- Joins the two swinging side plates of a robot arm's shoulder and carries the arm's roll actuator on top.
- Datum: roll axis on the actuator's back face; x runs along the shoulder axis.
- Side plates: ends 50 wide (y) and 12 thick, outer faces at x = ±94, tops 15 mm below the datum. Each has two M5 threads at x = ±88, y = ±17.5. On the right, two 3 mm dowels stand 3 mm up at x = 84.8, y = ±9.
- Actuator: six M5 threads, 5.5 deep, on a 52 mm circle at ±22.5°, ±67.5° and ±112.5°. Two 3 mm dowels at (0, ±22) stand 3.3 mm out.
- Two leads (3 and 5 mm, bent at 12 and 15.5 mm) rise from below into its central 15 mm bore.
- A finger must reach a plug latch above (-56.5, 6).
- A lead clip needs an M5 thread on the left end.
- Nothing may hang below the side plates' tops; the shoulder's actuators pass 5 mm under that level, its leads and their ties only 1 mm.
- Peak: 38 N m of twist in each half. Indoors. 50 a year.

The load is twist about the long axis, so I keep a broad, thick plate: 188 × 50 × 15 mm, milled from 6061-T6 and anodised black. Pockets from below are only 4 deep, and give the shoulder's leads about 5 mm of room. The 11 mm left sees roughly 38,000 / (0.29 × 50 × 11²) = 22 MPa. Beside the finger hole only strips 22 and 10 mm wide remain; the wider takes some 30 of the 38 N m, and sees about 30,000 / (0.25 × 22 × 11²) = 45 MPa.

Under the actuator the plate widens to a 64 mm round and thins to 5 mm. An M5×10 then gets 5 mm of thread without reaching the inside of the case, and its head stays above the underside. This seat is the weakest place, at an estimated 80 MPa at peak, to be tested. A 38 mm hole inside the screw circle gives the leads room to bend into the bore.

An 18 mm hole lets a finger reach the latch. Dowel holes are slip fits, and only the right end has them for its side plate, so the left plate can settle before its screws are tightened.

The part in build123d (millimetres):

```python
"""Bridge. Its underside is z = 0, 15 mm below the actuator's back face; the roll axis is z."""

from collections import namedtuple
from functools import cache
from math import cos, radians, sin, tan
from build123d import *

def polar(radius, angle, centre=(0, 0)):
    return (centre[0] + radius * cos(radians(angle)), centre[1] + radius * sin(radians(angle)))


SHOULDER_HALF = 37
YOKE_W = 50
CHEEK_T = 12
CHEEK_EDGE = 6.5
BRIDGE_T, BRIDGE_EDGE, BRIDGE_BOLT_Y = 15, 2, 17.5
BRIDGE_POCKET_X, BRIDGE_POCKET, BRIDGE_POCKET_DEEP, POCKET_CORNER = 53, (56, 45), 4, 6  # shallow, as the bridge works in torsion; the shoulder's leads pass under them
SEAT_R = 31
SEAT_T = 5
SEAT_HOLE = 38
M5_FREE = 5.5
M5_DRILL = 4.2
LEAD = 0.3  # lead-in of seats and bores
PIN_D = 3
SHORT_PIN_HOLE = 3.7
DOWEL_PRESS = 0.02  # the holes that hold 3 mm dowels are reamed with undersize dowel reamers; all dowels are set with retaining compound
CHEEK_PIN_X = 9
CHEEK_PIN_Z = 2.8
FINGER_HOLE, FINGER_HOLE_Y = 18, 6  # in the bridge, under the latch of the roll actuator's lower network plug
Size = namedtuple("Size", "name height fin_foot fin_ramp sill springs gear_w wheel_w motor_l")
THICK = Size("Thick", 45, 8, 1, 9, 6, 8.4, 7.2, 16.5)
MOUNT_HOLES = [polar(26, 67.5 + 45 * k) for k in range(6)]
CASE_PINS = [(0, -22), (0, 22)]
RUN = 0.03
JACK_X = 56.5
GUIDE_THREAD = 8.5
GUIDE_HOLE = 10


def polygon(points):
    with BuildSketch() as plan:
        with BuildLine():
            Polyline(*points, close=True)
        make_face()
    return plan.sketch


def turned(profile):
    """A ring or shaft from its half section, as (diameter, z)."""
    with BuildPart() as piece:
        revolve(Plane.XZ * polygon([(d / 2, z) for d, z in profile]), Axis.Z)
    return piece.part


def blind(d, depth, drill=None, drilled=None):
    """A blind hole down from z = 0; a thread of d is drilled deeper at its core size."""
    drill, drilled = drill or d, drilled or depth
    steps = [(d, -depth), (drill, -depth)] if drill < d else []
    return turned([(0, 0), (d, 0), *steps, (drill, -drilled), (0, -drilled - drill / 2 * tan(radians(20)))])


def dowel_hole(depth, play=-DOWEL_PRESS):
    """A reamed hole down from z = 0: a press fit, or with play a slip fit."""
    return turned([(0, 0), (PIN_D + play + 2 * LEAD, 0), (PIN_D + play, -LEAD), (PIN_D + play, -depth), (0, -depth)])


YOKE_HALF = SHOULDER_HALF + THICK.height + CHEEK_T
BRIDGE_BOLTS = [(x * (YOKE_HALF - CHEEK_T / 2), y * BRIDGE_BOLT_Y) for x in (-1, 1) for y in (-1, 1)]
BRIDGE_MOUNTS = [(-x, -y) for x, y in MOUNT_HOLES]
BRIDGE_PINS = [(YOKE_HALF - CHEEK_T + CHEEK_PIN_Z, y) for y in (-CHEEK_PIN_X, CHEEK_PIN_X)]  # on the right cheek only: the left one settles on its hub before its screws are tightened, so the yoke strains neither bearing


@cache
def make_bridge():
    with BuildPart() as bridge:
        with BuildSketch() as plan:
            Rectangle(2 * YOKE_HALF, YOKE_W)
            chamfer(plan.vertices(), CHEEK_EDGE)
            Circle(SEAT_R + 1)
            fillet([v for v in plan.vertices() if abs(v.X) < SEAT_R and abs(abs(v.Y) - YOKE_W / 2) < 0.1], 6)
        extrude(amount=BRIDGE_T)
        chamfer([e for e in bridge.edges().group_by(Axis.Z)[-1] if abs(e.center().Y) > YOKE_W / 2 - 0.1], BRIDGE_EDGE)
        with BuildSketch():  # thinned under the roll actuator, for its screws
            Rectangle(2 * SEAT_R, 3 * SEAT_R)
        extrude(amount=BRIDGE_T - SEAT_T, mode=Mode.SUBTRACT)
        with BuildSketch():
            with GridLocations(2 * BRIDGE_POCKET_X, 0, 2, 1):
                RectangleRounded(*BRIDGE_POCKET, POCKET_CORNER)
        extrude(amount=BRIDGE_POCKET_DEEP, mode=Mode.SUBTRACT)
        Hole(SEAT_HOLE / 2)
        with Locations(*BRIDGE_BOLTS, *BRIDGE_MOUNTS):
            Hole(M5_FREE / 2)
        with Locations((-JACK_X, FINGER_HOLE_Y)):
            Hole(FINGER_HOLE / 2)
        with Locations(*[(*p, BRIDGE_T) for p in CASE_PINS]):
            add(dowel_hole(SEAT_T, RUN), mode=Mode.SUBTRACT)
        with Locations(*[Location((*p, 0), (180, 0, 0)) for p in BRIDGE_PINS]):
            add(dowel_hole(SHORT_PIN_HOLE, RUN), mode=Mode.SUBTRACT)
        with Locations(Location((-YOKE_HALF, 0, BRIDGE_T / 2), (0, -90, 0))):  # for a lead guide
            add(blind(5, GUIDE_THREAD, M5_DRILL, GUIDE_HOLE), mode=Mode.SUBTRACT)
    return bridge.part


result = make_bridge()
```
